The sheet cover over a cart's current collector has to hang on the cart's vertical end plate and come off for service. Your part makes that connection. It is joined to the cover's flat roof, which is 200 mm wide and meets the end plate at a right angle. The end plate has two M6 threads, 17 mm above the roof's surface and each 35 mm in from the cover's side. Another plate overhangs 40 mm above the roof. The cover weighs about 4 kg, its weight acts some 100 mm out, and its lower edge, 225 mm below the roof, rests against the end plate. Sixty are needed each year, for a dusty workshop.

The load is small. Four kilograms at 100 mm make 4 N m, and over the 242 mm from the screws down to the cover's lower edge that pulls with only 16 N. Handling and weldability decide, not strength.

Equal angle of 30 x 30 x 3 mm, sawn to 200 mm, gives both faces without a fold. One leg lies on the roof and is welded there. The other stands against the end plate and ends 10 mm below the overhanging plate.

It has two 6.6 mm holes, 130 mm apart and 17 mm up, to match the threads. A 12 mm pan head then clears the lower leg by 8 mm and stays 7 mm inside the upper edge. The length equals the cover's width, so the ends finish flush. S235 suits the weld to the sheet, and the angle is painted together with the cover.

The model, in build123d:

```python
"""Front cover angle."""

from build123d import *

SIDES = (-1, 1)
CORNER = (Align.MIN, Align.MIN)
CLEAR = {3: 3.4, 4: 4.5, 5: 5.5, 6: 6.6, 8: 9, 10: 11, 12: 13.5, 14: 15.5, 16: 17.5}
FRONT_COVER = (200, 225)
ANGLE, ANGLE_T, ANGLE_HOLE_UP, ANGLE_HOLE_IN = 30, 3, 17, 35
length = FRONT_COVER[0]
hole_in = ANGLE_HOLE_IN

with BuildPart() as angle:
    with BuildSketch(Plane.YZ):
        Rectangle(ANGLE, ANGLE_T, align=CORNER)
        Rectangle(ANGLE_T, ANGLE, align=CORNER)
    extrude(amount=length / 2, both=True)
    with Locations(Plane.XZ):
        with Locations(*[(s * (length / 2 - hole_in), ANGLE_HOLE_UP) for s in SIDES]):
            Hole(CLEAR[6] / 2, ANGLE_T)

result = angle.part
```
